The front of a robot's wrist needs a housing that holds the tool flange's bearing and its grease seal. The wrist head's front face is the datum. Behind it is a 45 H7 bore, in which a crossed roller bearing, 25 × 41 × 8 mm, must sit from 10 to 2 mm behind the face; its rear already rests on a ring, and its outer ring has to be clamped endways. The tool flange turns inside: 29 mm across up to 0.4 mm behind the face, 38 mm up to 1.5 mm in front, then 40 mm, where a 40 × 47 × 4 mm lip seal runs. Tools begin 10 mm in front. The head reaches 30 mm up and to each side of the axis and 36.5 mm down. Its face has four M2.5 threads, 7 mm deep, on a 54 mm circle, at 45° to the vertical. Expect 100 N at the tool face, from any side, and sweaty hands. Yearly number: 1,200.

Between the 41 mm bearing and the 45 mm bore only 2 mm of wall remain, so I choose steel, C45. Bearing seat, pilot and seal seat are turned on one axis. Then the plate is milled to the head's outline, drilled, tumbled and nickel plated against sweat. The program gives the plated sizes. A coat of 0.01 mm narrows the bearing seat by 0.02 mm, twice its play, so seat and pilot are turned with room for the nickel.

The sleeve reaches into the wrist and ends 0.3 mm short of the ring there. An inner shoulder meets the bearing's front. The plate's flange stays 0.1 mm off the head, so its four M2.5 screws press on the bearing ring and not on the casting.

In front of the shoulder the bore follows the tool flange's step with 0.4 mm of clearance. It then opens to 47 mm, 4 mm deep, for the seal.

The flange ends 5 mm in front of the head. The screws stand on a 54 mm circle, in notches 2.5 mm deep that open outward. Their heads end flush with the front, clear of the tool.

CAD program (CadQuery, mm):

```python
"""Nose plate. z runs forward along the tool flange's axis, with the head's front face at z = 60; y is up."""

import math
import cadquery as cq

SCREW_CLEARANCE = 2.9  # M2.5
PLAY = 0.03
SLIP = 0.01
EDGE = 0.3
WRIST_FACE = 60
WRIST_HEAD = [(-15, -22, 14.5), (15, -22, 14.5), (10, 0, 20), (3.9, 4, 26), (-3.9, 4, 26), (-10, 0, 20)]
J6_BEARING = (25, 41, 8)
J6_BEARING_AT = 50
NIP = 0.1
J6_BARREL, J6_SCREW_PCD = 45, 54
TOOL_BACK, TOOL_BACK_AT, TOOL_BACK_GAP = 38, 59.6, 0.4  # the tool flange's 38 mm step: its diameter, where it begins, and the clearance round it
SEAL, SEAL_AT, NOSE_FACE, NOSE_SCREW_SEAT = (40, 47, 4), 61, 65, 62.5


def toward(start, angle, distance):
    a = math.radians(angle)
    return (start[0] + distance * math.cos(a), start[1] + distance * math.sin(a))


def contour(workplane, outline):
    """Draws an outline of corners (x, y, radius), joined by tangent lines, counterclockwise."""
    normals = [
        math.degrees(math.atan2(b[1] - a[1], b[0] - a[0]) - math.acos((a[2] - b[2]) / math.dist(a[:2], b[:2])))
        for a, b in zip(outline, outline[1:] + outline[:1])
    ]
    for k, (x, y, r) in enumerate(outline):
        first = normals[k - 1]
        sweep = (normals[k] - first) % 360
        start, middle, end = [toward((x, y), first + sweep * t, r) for t in (0, 0.5, 1)]
        workplane = workplane.lineTo(*start) if k else workplane.moveTo(*start)
        workplane = workplane.threePointArc(middle, end)
    return workplane.close()


back = J6_BEARING_AT + 0.3
flange_back = WRIST_FACE + NIP

barrel = (
    cq.Workplane("XY", origin=(0, 0, back))
    .circle((J6_BARREL - PLAY) / 2)
    .extrude(flange_back - back)
    .faces("<Z")
    .edges()
    .chamfer(EDGE)
)
flange = contour(cq.Workplane("XY", origin=(0, 0, flange_back)), WRIST_HEAD).extrude(NOSE_FACE - flange_back)

# The stepped bore, with a lead-in chamfer on every outside corner: (radius, z)
bearing_r, bearing_end = (J6_BEARING[1] + SLIP) / 2, J6_BEARING_AT + J6_BEARING[2]
lip_r, lip_end = 36 / 2, TOOL_BACK_AT - TOOL_BACK_GAP
tool_r = TOOL_BACK / 2 + TOOL_BACK_GAP
seal_r = SEAL[1] / 2
bore = (
    cq.Workplane("XZ")
    .polyline([
        (0, back),
        (bearing_r + EDGE, back),
        (bearing_r, back + EDGE),
        (bearing_r, bearing_end),
        (lip_r + EDGE, bearing_end),
        (lip_r, bearing_end + EDGE),
        (lip_r, lip_end - EDGE),
        (lip_r + EDGE, lip_end),
        (tool_r, lip_end),
        (tool_r, SEAL_AT - EDGE),
        (tool_r + EDGE, SEAL_AT),
        (seal_r, SEAL_AT),
        (seal_r, NOSE_FACE - EDGE),
        (seal_r + EDGE, NOSE_FACE),
        (0, NOSE_FACE),
    ])
    .close()
    .revolve(360, (0, 0, 0), (0, 1, 0))
)

# Screw notches, open at the rim, and the screw holes in their floors
screw_r, notch_end, notch_width = J6_SCREW_PCD / 2, 46, 5.2
screw_seat = cq.Workplane("XY", origin=(0, 0, NOSE_SCREW_SEAT))
notches = (
    screw_seat
    .polarArray((screw_r + notch_end) / 2, 45, 360, 4)
    .slot2D(notch_end - screw_r + notch_width, notch_width)
    .extrude(NOSE_FACE - NOSE_SCREW_SEAT)
)
screws = (
    screw_seat
    .polarArray(screw_r, 45, 360, 4)
    .circle(SCREW_CLEARANCE / 2)
    .extrude(-(NOSE_SCREW_SEAT - WRIST_FACE + 1))
)

result = barrel.union(flange).cut(bore).cut(notches).cut(screws)
```
